Below the door of a printer's steel cabinet a gap has to be closed, and the door's lower pivot needs a seat. The cabinet's floor is 2 mm sheet, 240 mm wide, and its side walls start 23.5 mm behind the front. The door hangs 51 mm above the floor on a 1 mm washer. Its pivot is an M5 x 8 screw, 9 mm in from the left and front faces, driven from below through an 11 mm hole in the floor. The door weighs about 2.4 kg. The cabinet is welded and then painted as one, and loose items kept on its floor must not slide out. 200 a year.

One folded piece can close the gap and carry the pivot. I cut it from 2 mm DC01, the same sheet as the floor, which suits welding the two together. The front is 240 mm wide and 50 mm high, which leaves the 1 mm for the door's washer. Its ends fold back 23.5 mm to meet the side walls, and a lip of the same depth folds back along the top. The corners are relieved so that the folds don't collide.

The lip carries the pivot. A self-clinching M5 nut sits on its underside, since 2 mm of sheet alone would hold only two and a half turns of thread. The nut is 8.7 mm across. At 9 mm from the outer faces it clears the inside of the bend by 0.65 mm. Behind its bend the lip runs out flush with the left face, 2 mm above the folded end. Cut off at the corner relief, 4 mm in, it would leave 5 mm from the hole's centre to a free edge. An M5 clinch nut needs about 7 mm, or the edge bulges and the nut grips poorly. Flush, the lip gives it 9 mm, and 7.1 mm to the inner corner of the relief. The hole's rim is only 1.8 mm from the bend, and folding would pull it out of round, so I have a 3 mm pilot cut in the flat and drilled out to 6.4 mm after folding. The screw then stands 4 mm above the lip, enough for the washer and the door's edge.

The door's 24 N is a small load for this short lip. The nut is pressed in before welding, and paint follows with the whole cabinet.

The part in FreeCAD (millimetres):

```python
"""Plinth."""

import FreeCAD as App
import Part
from FreeCAD import Vector

Z = Vector(0, 0, 1)
WIDTH = 240
DECK = 2
SIDE_FRONT = 23.5
PLINTH_HEIGHT = 50
PIVOT = 9
CLINCH = {3: (4.2, 6.3, 1.5), 4: (5.4, 7.9, 2), 5: (6.4, 8.7, 2)}  # self-clinching nuts: hole, across, high
XY = App.Placement()
YZ = App.Placement(Vector(), App.Rotation(Vector(1, 1, 1), 120))


def clinched(size, spots, way, depth):
    """Holes for self-clinching nuts, which stand on the face where the hole enters."""
    return [Part.makeCylinder(CLINCH[size][0] / 2, depth, Vector(*spot), way) for spot in spots]


def fold(plane, corners, sheet, reach):
    """Bent sheet: corners are those of its outside in the plane, reach its ends along the plane's normal."""
    outside = [Vector(x, y, reach[0]) for x, y in corners]
    ways = [(b - a).normalize() for a, b in zip(outside, outside[1:])]
    inward = [ways[0].cross(ways[1]).cross(way) * sheet for way in ways]
    inside = [outside[0] + inward[0]]
    inside += [p + a + b for p, a, b in zip(outside[1:], inward, inward[1:])]
    inside.append(outside[-1] + inward[-1])

    length = reach[1] - reach[0]
    section = Part.Face(Part.makePolygon(outside + inside[::-1] + outside[:1]))
    solid = section.extrude(Z * length)
    for points, radius in ((outside, 2 * sheet), (inside, sheet)):
        middles = [p + Z * (length / 2) for p in points[1:-1]]
        bends = [e for e in solid.Edges if any(e.CenterOfMass.distanceToPoint(m) < 0.001 for m in middles)]
        solid = solid.makeFillet(radius, bends)
    return solid.transformed(plane.toMatrix())


# A 3 mm pilot in the flat, drilled to size after folding
PLINTH_HOLES = clinched(5, [(PIVOT, PIVOT, PLINTH_HEIGHT - DECK)], Z, DECK)

bend = 2 * DECK
sides = fold(XY, [(0, SIDE_FRONT), (0, 0), (WIDTH, 0), (WIDTH, SIDE_FRONT)], DECK, (0, PLINTH_HEIGHT - bend))
top = fold(YZ, [(0, 0), (0, PLINTH_HEIGHT), (SIDE_FRONT, PLINTH_HEIGHT)], DECK, (bend, WIDTH - bend))
# the lip runs out to the left face, for the clinch nut's edge distance
lip = Part.makeBox(bend, SIDE_FRONT - bend, DECK, Vector(0, bend, PLINTH_HEIGHT - DECK))
part = sides.fuse([top, lip]).removeSplitter()

result = part.cut(PLINTH_HOLES)
Part.show(result)
```
